Each folding arm of a small drone must click into place open and folded, and stay there while its propeller runs.
Distances in mm from the arm's vertical hinge axis:
- The arm's root is round, radius 6.5, with two upright grooves 0.7 deep and 1.9 in radius. Each groove is set 5.5° past the arm's stop, so that the spring slides to its end stop and then draws the arm onto its own.
- The body offers two back supports, 8.9 from the axis and 7.6 to either side of the centre line, and end stops 18.6 apart.
- The window toward the arm is 9.2 wide. Height between ledge and cover: 7.9.
- The propeller's reaction on the arm reaches 9 mN m. Holding torque should be several times that, yet easy by hand.
- It is dropped in from above, with no fastener.
- Used outdoors in dry weather. 400,000 a year.

There is little depth between the supports and the arm's root, and 400,000 a year suits a strip tool. I stamp a bridge spring from hard 301 stainless, 0.25 mm thick and 7.4 mm wide, and blacken it.

Its middle is a right-angled V with an outer nose radius of 1.75 mm, which beds in the 1.9 mm groove. The spring is 17.8 mm long, so each end has 0.4 mm to spread as the nose is pushed back.

Leaving a groove moves the nose 0.7 mm. Taken as a straight strip on supports 15.2 mm apart, it pushes with about 18 N and sees about 880 MPa, which is why the strip must be hard-rolled. The torque peaks earlier, with the nose about 0.46 mm back. The V's longer path makes the spring about a fifth softer than the straight strip, so it pushes with about 9.5 N there, and the groove's lip gives that a lever of about 4.1 mm. I expect about 0.04 N m at the hinge before friction, four times the propeller's reaction; samples must confirm it. The ends are plain and flat, since the seat holds them.

The model, in FreeCAD:

```python
"""Detent spring."""

import math
import FreeCAD as App
import Part
from FreeCAD import Vector

SPRING_T, SPRING_W, SPRING_L, SPRING_R, SPRING_FLANK = 0.25, 7.4, 17.8, 1.5, 2.7


def outline(points):
    """A closed wire through corners (x, y) or (x, y, radius)."""
    corners, runs = [Vector(p[0], p[1], 0) for p in points], []
    for k, c in enumerate(corners):
        if len(points[k]) < 3:
            runs.append((c,))
            continue
        r = points[k][2]
        a = (corners[k - 1] - c).normalize()
        b = (corners[(k + 1) % len(corners)] - c).normalize()
        half = a.getAngle(b) / 2
        runs.append((c + a * (r / math.tan(half)), c + (a + b).normalize() * (r / math.sin(half) - r), c + b * (r / math.tan(half))))
    edges = []
    for run, following in zip(runs, runs[1:] + runs[:1]):
        if len(run) > 1:
            edges.append(Part.Arc(*run).toShape())
        edges.append(Part.LineSegment(run[-1], following[0]).toShape())
    return Part.Wire(edges)


def make_detent_spring():
    """A bridge spring with a rounded V that clicks into the arm's root.

    Its back lies on x = 0 and its lower edge on z = 0; the nose points to +x, and the hinge axis stands at x = 8.9, y = 0.
    """
    r, sine = SPRING_R + SPRING_T / 2, math.sin(math.pi / 4)
    base = 2 * r * sine + SPRING_FLANK * sine
    corner = base - r * math.tan(math.pi / 8)
    middle = SPRING_T / 2 + corner
    step, tip = SPRING_T / 2 * math.tan(math.pi / 8), SPRING_T / 2 / sine
    front = [(SPRING_T, -SPRING_L / 2), (SPRING_T, -corner - step, SPRING_R), (middle + tip, 0, SPRING_R + SPRING_T), (SPRING_T, corner + step, SPRING_R), (SPRING_T, SPRING_L / 2)]
    back = [(0, SPRING_L / 2), (0, corner - step, SPRING_R + SPRING_T), (middle - tip, 0, SPRING_R), (0, step - corner, SPRING_R + SPRING_T), (0, -SPRING_L / 2)]
    return Part.Face(outline(front + back)).extrude(Vector(0, 0, SPRING_W))


result = make_detent_spring()
Part.show(result)
```
